Design the lever that a small gear motor swings 20° each way to steer a toy bird. Origin on its pivot, a 1 mm steel pin; z = 0 is the lever's underside, x forward.

- Ahead, at x = 9.57, is the driving pinion: 8 teeth, module 0.25, shift +0.45. A gear wheel of 5.5 mm radius turns above it, from z = 1.1.
- The motor's 1.44 mm hub stands upright at x = 3.30, right through the lever's plane.
- Behind, at x = -11.4, a crossbar fits from above with a 1.65 mm square tenon, corners rounded to 2.2 mm diameter.
- A spring's two legs, 2.05 mm apart, centre the lever at x = -9.3.
- Two fixed posts, 1.7 mm thick, rise through the lever's plane at x = -1.91, y = ±2.69, and stop its arm at 20° each way.
- Fixed faces on the pivot lie at z = -0.2 and 3.45.

The crossbar carries a ball 9.7 mm to each side. The owner may pull one up with 2.1 N. 30,000 a year.

The owner's pull sets the arm's strength. At the hub's edge 2.1 N bends it with 21 N mm and twists it with 20 N mm. A 2.05 mm square arm then sees 15 MPa in bending and 11 MPa in shear, 25 MPa combined, which nylon bears. That width also fills the gap between the spring's legs, which keeps the lever's dead play at centre small.

The toothed end has the pitch of a 69-tooth wheel, with shift -0.45 to balance the pinion. It spans about 32° each side, so some two teeth remain beyond the mesh at full steer. It is 0.9 mm thick, which leaves 0.2 mm under the wheel. An open loop in it passes round the motor's hub and clears it at both ends of the swing.

The hub is 3.5 mm long, nearly the whole space between the fixed faces, to resist tilting. The crossbar's square hole has a shallow counterbore beneath, where the tenon is staked flush.

The model, in build123d:

```python
"""Steering lever. The origin is on the pivot, 4.5 mm above the lever's underside: the brief's z = 0 is LEVER_Z here."""

import math
from build123d import *

RUN = 0.06
PLAY = 0.15  # end play between faces
LEAD = 0.15  # lead-in of bores and pegs
STAKE_T = 0.3  # a heat-staked head, flush in its counterbore
PIN_D = 1
MODULE = 0.2
SUN = 9
SHAFT_D = 2.4
SHAFT_SQUARE = 1.8
BOSS_D = 2.6
SPINE_Z = -0.6
LEVER_L = 11.4
WHEEL, SECTOR_MODULE, SECTOR, SECTOR_PINION, SECTOR_SHIFT = 54, 0.25, 69, 8, 0.45
WHEEL_X = SECTOR_MODULE * (SECTOR_PINION + SECTOR) / 2 - RUN
SERVO_X = WHEEL_X + RUN / 2 - MODULE * (SUN + WHEEL) / 2
GEAR_T = 0.9
BRACKET_W = 3.3
BRACKET_Z = SPINE_Z - BRACKET_W / 2  # underside of the fixed bracket above; WHEEL_Z and LEVER_Z are undersides too, DECK_Z and CAP_Z the fixed faces on the pivot
WHEEL_Z = BRACKET_Z - 0.25 - GEAR_T
LEVER_Z = WHEEL_Z - 0.2 - GEAR_T
DECK_Z = LEVER_Z - 0.2
CAP_Z = BRACKET_Z + 1.2
SECTOR_HALF = 33
ARM_W = 2.05
POST_BOSS_D = 3.3
POST_TENON = 1.65
POST_HEAD_D = 2.2
UP = (Align.CENTER, Align.CENTER, Align.MIN)


def polar(radius, angle):
    return radius * math.cos(math.radians(angle)), radius * math.sin(math.radians(angle))


def gear(module, teeth, shift, backlash=0.03, tip=0.85, root=1.1):
    """Involute stub teeth of 20 degrees, the first on +X."""
    pitch, pressure = module * teeth / 2, math.radians(20)
    base, outer, inner = pitch * math.cos(pressure), pitch + module * (tip + shift), pitch - module * (root - shift)
    involute = lambda a: math.tan(a) - a
    half = lambda r: math.degrees((math.pi / 2 + 2 * shift * math.tan(pressure)) / teeth - backlash / 2 / pitch + involute(pressure) - involute(math.acos(min(base / r, 1))))
    foot, step, edges = max(base, inner), 360 / teeth, []
    radii = (foot, (foot + outer) / 2, outer)
    for at in (k * step for k in range(teeth)):
        for way in (-1, 1):
            edges.append(Edge.make_three_point_arc(*(polar(r, at + way * half(r)) for r in radii)))
            if inner < foot:
                edges.append(Edge.make_line(polar(inner, at + way * half(foot)), polar(foot, at + way * half(foot))))
        edges.append(Edge.make_line(polar(outer, at - half(outer)), polar(outer, at + half(outer))))
        edges.append(Edge.make_line(polar(inner, at + half(foot)), polar(inner, at + step - half(foot))))
    face = Face(Wire.combine(edges)[0])
    return face if face.normal_at().Z > 0 else -face


def block(x, y, z, mode=Mode.ADD):
    """A box between two values of each axis."""
    with Locations((sum(x) / 2, sum(y) / 2, sum(z) / 2)):
        Box(abs(x[1] - x[0]), abs(y[1] - y[0]), abs(z[1] - z[0]), mode=mode)


def peg(at, d, z0, z1, mode=Mode.ADD):
    """An upright round peg or hole from z0 to z1."""
    with Locations((*at, (z0 + z1) / 2)):
        Cylinder(d / 2, abs(z1 - z0), mode=mode)


def lead_in(at, d, z, way):
    """The chamfer at the mouth of a bore that opens upward (1) or downward (-1)."""
    with Locations(Plane((*at, z), z_dir=(0, 0, -way))):
        Cone(d / 2 + LEAD, d / 2, LEAD, align=UP, mode=Mode.SUBTRACT)


def shaft_end(d=SHAFT_D, flats=SHAFT_SQUARE):
    """The outline of the crossbar's tenon: a square, its corners rounded to diameter d."""
    with BuildSketch() as sketch:
        Circle(d / 2)
        Rectangle(flats, flats, mode=Mode.INTERSECT)
    return sketch.face()


reach, top = SECTOR_MODULE * SECTOR / 2, LEVER_Z + ARM_W
fan = lambda radius, half: [(0, 0), polar(radius, -half), (radius, 0), polar(radius, half)]
with BuildPart() as part:
    with BuildSketch(Plane.XY.offset(LEVER_Z)):
        add(gear(SECTOR_MODULE, SECTOR, -SECTOR_SHIFT, root=1.25), rotation=180 / SECTOR)
        Polygon(*fan(reach + 3, SECTOR_HALF - 1.2), align=None, mode=Mode.INTERSECT)
        with Locations((SERVO_X + 0.3, 0)):
            Ellipse(3, 3.5)
        with Locations((SERVO_X + 0.6, 0)):  # the loop round the motor's shaft
            Ellipse(2.2, 2.5, mode=Mode.SUBTRACT)
    extrude(amount=GEAR_T)
    block((-LEVER_L, 0), (-ARM_W / 2, ARM_W / 2), (LEVER_Z, top))
    peg((0, 0), BOSS_D, DECK_Z + PLAY / 2, CAP_Z - PLAY / 2)
    peg((0, 0), PIN_D + RUN, DECK_Z, CAP_Z, Mode.SUBTRACT)
    lead_in((0, 0), PIN_D + RUN, DECK_Z + PLAY / 2, -1)
    peg((-LEVER_L, 0), POST_BOSS_D, LEVER_Z, top)
    extrude(Pos(-LEVER_L, 0, LEVER_Z) * shaft_end(POST_HEAD_D, POST_TENON), amount=ARM_W, mode=Mode.SUBTRACT)
    peg((-LEVER_L, 0), POST_HEAD_D, LEVER_Z, LEVER_Z + STAKE_T, Mode.SUBTRACT)

result = part.part
```
